- A recess in a robot's side that holds its controls. Its middle is only 260 mm above the floor, and people read it standing.
- Datum: the recess's centre on the side panel's face. Its mouth is welded to the back of a 2 mm frame with a 286 × 151 mm opening.
- Touchscreen, centred 40 mm left and 2 mm below: cut-out 123 × 99 mm, M3 screws 133 × 108 mm apart, 38 mm behind its mounting face to the mouth of its M12 socket, which faces back 38 mm below the screen's centre. A straight plug adds about 45 mm.
- To the right, at 98 mm: emergency stop (42 mm up), start button (5 mm down) and key switch (46 mm down). They fit 22.3 mm holes and stand out 26, 13 and 20 mm. Their contact blocks, 28 mm square, reach 28 mm behind the back.
- A 1 mm facing sheet covers the back, with M3 screws 264 × 130 mm apart.
- Nothing may stand more than 5 mm outside the panel. The frame rail is 87 mm behind it, its lower edge 36 mm below the recess's centre.
- 150 a year.

Someone standing looks steeply down at this panel, so its back leans: 12 mm deep at the bottom and 42 mm at the top, about 11° upward.

The lean also suits the fittings. The emergency stop sits high, where the recess is about 35 mm deep, so its 26 mm head stays inside and isn't knocked by passing racks. The key switch, low down, stands out about 4.5 mm. Behind the back, the screen ends roughly 65 mm in and the emergency stop's contact block 67 mm, clear of the rail at 87 mm. The screen's plug goes further: a straight one reaches about 100 mm in. Its socket sits low and points slightly down, so the plug passes under the rail, with some 8 mm to spare.

The well is one piece of 1.5 mm DC01 sheet, laser-cut, with four sides folded up from the back to the frame's opening. The corners stay as narrow seams.

All openings are cut in the flat blank, so screen and buttons line up with the facing sheet without drilling. Its four M3 screws need threads in thin sheet: 4.2 mm holes take pressed-in nuts. The screen's own screws pass through plain 3.4 mm holes.

CAD program (CadQuery, mm):

```python
"""Control well."""

import math
import cadquery as cq

COVER_T, SEAM = 1.5, 0.5  # the well's corners stay hairline seams, not welded and dressed
BUTTON_HOLE = 22.3
WELL_L = 286
WELL_H = 151
WELL_DEPTHS = (12, 42)
FASCIA_SCREWS = (264, 130)
SCREEN_AT = (-40, -2)
SCREEN_CUT = (123, 99)
SCREEN_SCREWS = (133, 108)
BUTTONS = [(98, 42), (98, -5), (98, -46)]
CLEAR = {3: 3.4, 4: 4.5, 5: 5.5, 6: 6.6, 8: 9, 10: 11}
CLINCH = {3: (4.2, 6.3, 1.5), 4: (5.4, 7.9, 2), 5: (6.4, 8.7, 2), 6: (8.7, 11, 4)}  # hole, body, height

WELL_BACK = cq.Plane(
    origin=(0, 0, -sum(WELL_DEPTHS) / 2),
    xDir=(1, 0, 0),
    normal=(0, WELL_DEPTHS[1] - WELL_DEPTHS[0], WELL_H),
)


def bend(plane, center, start, end, length):
    """A bend at an inside radius of the sheet's thickness, between two angles about its center."""

    def polar(r, angle):
        a = math.radians(angle)
        return center[0] + r * math.cos(a), center[1] + r * math.sin(a)

    inner, outer, middle = COVER_T, 2 * COVER_T, (start + end) / 2
    return (
        cq.Workplane(plane)
        .moveTo(*polar(inner, start))
        .threePointArc(polar(inner, middle), polar(inner, end))
        .lineTo(*polar(outer, end))
        .threePointArc(polar(outer, middle), polar(outer, start))
        .close()
        .extrude(length / 2, both=True)
    )


def well(length, height, depths):
    """A shallow box behind a bezel; its back lies at two depths, below and above."""
    t = COVER_T
    drop = depths[1] - depths[0]
    slope = math.degrees(math.atan2(drop, height))

    # The back, set back from its edges by the bends
    low_set = t * math.tan(math.radians(90 - slope) / 2)
    high_set = t * math.tan(math.radians(90 + slope) / 2)
    back_l = length - 2 * t
    back_h = math.hypot(height, drop) - low_set - high_set
    middle = (low_set - high_set) / 2
    body = cq.Workplane(WELL_BACK).center(0, middle).rect(back_l, back_h).extrude(-t)

    # Walls below and above
    low_z, high_z = low_set - depths[0], high_set - depths[1]
    for side, z, start, end in ((-1, low_z, 180, 270 - slope), (1, high_z, 270 - slope, 360)):
        wall = cq.Workplane("XY").box(length - SEAM, t, -z).translate((0, side * (height + t) / 2, z / 2))
        body = body.union(bend("YZ", (side * (height / 2 - t), z), start, end, back_l)).union(wall)

    # Walls at the two ends, bent along the slope of the back
    across = cq.Plane(
        origin=WELL_BACK.toWorldCoords((0, middle, 0)),
        xDir=(1, 0, 0),
        normal=WELL_BACK.yDir * -1,
    )
    y = (height - SEAM) / 2
    rise = t / math.cos(math.radians(slope)) - sum(depths) / 2
    fall = y * drop / height
    wall = (
        cq.Workplane("YZ", origin=(length / 2, 0, 0))
        .polyline([(-y, rise + fall), (y, rise - fall), (y, 0), (-y, 0)])
        .close()
        .extrude(t)
    )
    return (
        body.union(bend(across, (back_l / 2, t), 270, 360, back_h))
        .union(bend(across, (-back_l / 2, t), 180, 270, back_h))
        .union(wall)
        .union(wall.mirror("YZ"))
    )


def console_openings(body, plane, t):
    screen = cq.Sketch().rect(*SCREEN_CUT).vertices().fillet(1)
    at_screen = cq.Workplane(plane).center(*SCREEN_AT)
    return (
        body.cut(at_screen.placeSketch(screen).extrude(2, both=True))
        .cut(cq.Workplane(plane).pushPoints(BUTTONS).circle(BUTTON_HOLE / 2).extrude(-t))
        .cut(at_screen.rarray(*SCREEN_SCREWS, 2, 2).circle(CLEAR[3] / 2).extrude(-t))
    )


result = well(WELL_L, WELL_H, WELL_DEPTHS)
result = console_openings(result, WELL_BACK, COVER_T)
result = result.cut(
    cq.Workplane(WELL_BACK).rarray(*FASCIA_SCREWS, 2, 2).circle(CLINCH[3][0] / 2).extrude(-COVER_T)
)
```
